Floor plate of an indoor carrier robot, 2,000 a year. Datum: floor midway between the wheels, x forward; plate underside z 85. Fixings (x, y):
- Castors below, 54 mm square tops, (−172 and 185, ±160), four M6 on a 40 mm square, wheels trailing the swivel by 20 mm, 310 N each.
- Side frames above: M6 (±110 and ±146, ±200).
- Threaded pivot blocks below: M6 (110, ±143.5 and ±178.5); 6 mm dowels (101 and 119, ±161) aim the wheels, spacing scatters.
- Spring brackets below: M6 (−115 and −97, ±161).
- Bumper plate, face x 218: M6 from below (185, ±24).
- Rear plate, face x −218: M4 at y ±62 and ±88, z 112; wires leave rearward at its middle.
- M4: lidar (146 and 190, ±55), spacers (±128, ±206), battery strap with own nuts (−48 and −8, ±91).

Wheels, 170 by 45 at y ±200, and 18 mm arms at y ±161 move 10 mm vertically through it; leads loop inward to y ±105. Springs, 22 mm across at (−55, ±161), stand up through it.

The plate ties castors, arms and frames together, so hole positions matter most. Laser cutting places nearly all of them in one setting, and the brake adds the end faces.

With its wheel turned inward, the castor load reaches the side frame over 40 + 20 = 60 mm: 310 N × 60 mm = 18.6 N m. Across the castor's 54 mm top, less two 8.7 mm holes, 4 mm steel has 98 mm³, so 190 MPa; S235, which yields at 235 MPa, is enough.

Four millimetres hold only four M6 threads, so M6 screws that need a thread here get 8.7 mm holes for clinch nuts. M4 is tapped directly, except the strap's clearance holes.

Each rear dowel has a reamed 6 mm hole. The front one has a milled slot, 8 by 6.03 mm, which takes up spacing scatter but holds the aim to 0.03/18, or 0.1 degree.

Upturned lips, 200 mm wide and 39 mm high, form the faces at x ±218. A 40 mm slot, open to the rear, splits the rear lip so that the wires draw out with the rear plate. Side bays clear wheels, arms, springs and leads. Zinc plating is masked at threads and fits.

The model, in CadQuery:

```python
"""Chassis plate."""

import math
import cadquery as cq

ARM_Y = 161
PIVOT_X = 110
BLOCK_BOLTS = 35
BLOCK_DOWELS = 18
DOWEL_D = 6
DOWEL_SLOT_L, DOWEL_SLOT_W = 8, DOWEL_D + 0.03  # the rear dowel places the block; the front one, in a slot of the chassis, only aims it
SPRING_BRACKET_BOLTS = (-115, -97)
CASTOR_X = (-172, 185)
CASTOR_Y = 160
CASTOR_BOLTS = 40
CHASSIS_Z, CHASSIS_T, CHASSIS_X, CHASSIS_LIP = 85, 4, 218, 124
EAR_X, EAR_Y, EAR_HEEL = CHASSIS_X - 2, 190, 172  # the chassis' ear over a front castor: its tip, and x where its slant meets the side
POST_Y = 222
SHEET = 2
FRAME_FEET_X, FRAME_FEET_Y = (-146, -110, 110, 146), 200
PANEL_FOOT_X = 128
SPACER_Y = 206
LIP_Y, LIP_Z = (-88, -62, 62, 88), 112  # screws in the chassis' rear lip
NOSE_BOLTS = [(185, -24), (185, 24)]
BATTERY_X = -28
STRAP_BOLT_X = 20
STRAP_BOLT_Y = 91
LIDAR_X = 168
LIDAR_FOOT_X = 22
LIDAR_FOOT_Y = 55
REAR_X = -CHASSIS_X - SHEET
DOCK_SLOT_X, DOCK_SLOT_W = -196, 40  # open to the rear, through the chassis' lip: the dock wires come and go with the rear plate
CLINCH = {3: (4.2, 6.3, 1.5), 4: (5.4, 7.9, 2), 5: (6.4, 8.7, 2), 6: (8.7, 11, 4)}  # hardened self-clinching nuts, where the sheet is thinner than the screw: hole, body, height
CLEAR = {3: 3.4, 4: 4.5, 5: 5.5, 6: 6.6}  # ISO 273 clearance holes


def level(z):
    return cq.Workplane("XY", origin=(0, 0, z))


def outline(plane, corners):
    """Closed wire: a polygon with round corners (u, v, radius)."""
    spots = [cq.Vector(u, v) for u, v, _ in corners]
    path = plane
    for k, spot in enumerate(spots):
        r = corners[k][2]
        a = (spot - spots[k - 1]).normalized()
        b = (spots[(k + 1) % len(spots)] - spot).normalized()
        turn = a.getAngle(b)
        run = r * math.tan(turn / 2)
        start, end = spot - a * run, spot + b * run
        middle = spot + (b - a).normalized() * (r / math.cos(turn / 2) - r)
        path = path.lineTo(start.x, start.y) if k else path.moveTo(start.x, start.y)
        path = path.threePointArc((middle.x, middle.y), (end.x, end.y))
    return path.close()


def both_sides(half):
    """Corners of a shape that is symmetric about its first axis, from those below it."""
    return half + [(u, -v, r) for u, v, r in reversed(half)]


def grid(us, vs):
    return [(u, v) for u in us for v in vs]


def pair(half, middle=0):
    return (middle - half, middle + half)


CASTORS = grid(CASTOR_X, pair(CASTOR_Y))
CASTOR_HOLES = [p for x, y in CASTORS for p in grid(pair(CASTOR_BOLTS / 2, x), pair(CASTOR_BOLTS / 2, y))]
BLOCK_HOLES = [(PIVOT_X, y) for middle in pair(ARM_Y) for y in pair(BLOCK_BOLTS / 2, middle)]
DOWEL_HOLES, DOWEL_SLOTS = (grid([x], pair(ARM_Y)) for x in pair(BLOCK_DOWELS / 2, PIVOT_X))
SPRING_BRACKET_HOLES = grid(SPRING_BRACKET_BOLTS, pair(ARM_Y))
SPACER_HOLES = grid(pair(PANEL_FOOT_X), pair(SPACER_Y))
FRAME_HOLES = grid(FRAME_FEET_X, pair(FRAME_FEET_Y))
STRAP_HOLES = grid(pair(STRAP_BOLT_X, BATTERY_X), pair(STRAP_BOLT_Y))
LIDAR_FEET = grid(pair(LIDAR_FOOT_X, LIDAR_X), pair(LIDAR_FOOT_Y))
LIP_HOLES = grid(LIP_Y, [LIP_Z])


def make_chassis_plate():
    edge = CHASSIS_X - 2 * CHASSIS_T - 2
    bay = [(-94, -POST_Y, 3), (-94, -174, 4), (-70, -174, 3), (-70, -144, 6), (-24, -104, 6), (24, -104, 6), (76, -148, 6), (76, -174, 3), (94, -174, 4), (94, -POST_Y, 3)]
    ear = [(EAR_HEEL, -POST_Y, 6), (EAR_X, -EAR_Y, 10), (EAR_X, -124, 6), (edge, -116, 6)]  # over the front castor
    plate = outline(level(CHASSIS_Z), both_sides([(-edge, -190, 10), (-172, -POST_Y, 6), *bay, *ear])).extrude(CHASSIS_T)

    # the middle, folded up into a lip at the front and the rear
    height = CHASSIS_LIP - CHASSIS_Z
    inside = (
        level(CHASSIS_Z + CHASSIS_T)
        .box(2 * (CHASSIS_X - CHASSIS_T), 200, height, centered=(True, True, False))
        .edges("|Y and <Z")
        .fillet(CHASSIS_T)
    )
    tray = (
        level(CHASSIS_Z)
        .box(2 * CHASSIS_X, 200, height, centered=(True, True, False))
        .edges("|Y and <Z")
        .fillet(2 * CHASSIS_T)
        .cut(inside)
    )
    plate = plate.union(tray)

    dock_slot = (
        cq.Workplane("XY", origin=(REAR_X, 0, CHASSIS_Z))
        .box(DOCK_SLOT_X - REAR_X, DOCK_SLOT_W, height, centered=(False, True, False))
        .edges("|Z and >X")
        .fillet(8)
    )
    plate = plate.cut(dock_slot)

    for places, d in (
        (CASTOR_HOLES + FRAME_HOLES + NOSE_BOLTS + SPRING_BRACKET_HOLES, CLINCH[6][0]),
        (SPACER_HOLES + LIDAR_FEET, 4),
        (STRAP_HOLES, CLEAR[4]),
        (BLOCK_HOLES, CLEAR[6]),
        (DOWEL_HOLES, DOWEL_D),
    ):
        plate = plate.cut(level(CHASSIS_Z).pushPoints(places).circle(d / 2).extrude(CHASSIS_T))
    plate = plate.cut(level(CHASSIS_Z).pushPoints(DOWEL_SLOTS).slot2D(DOWEL_SLOT_L, DOWEL_SLOT_W).extrude(CHASSIS_T))
    return plate.cut(cq.Workplane("YZ", origin=(-CHASSIS_X, 0, 0)).pushPoints(LIP_HOLES).circle(2).extrude(CHASSIS_T))


result = make_chassis_plate()
```
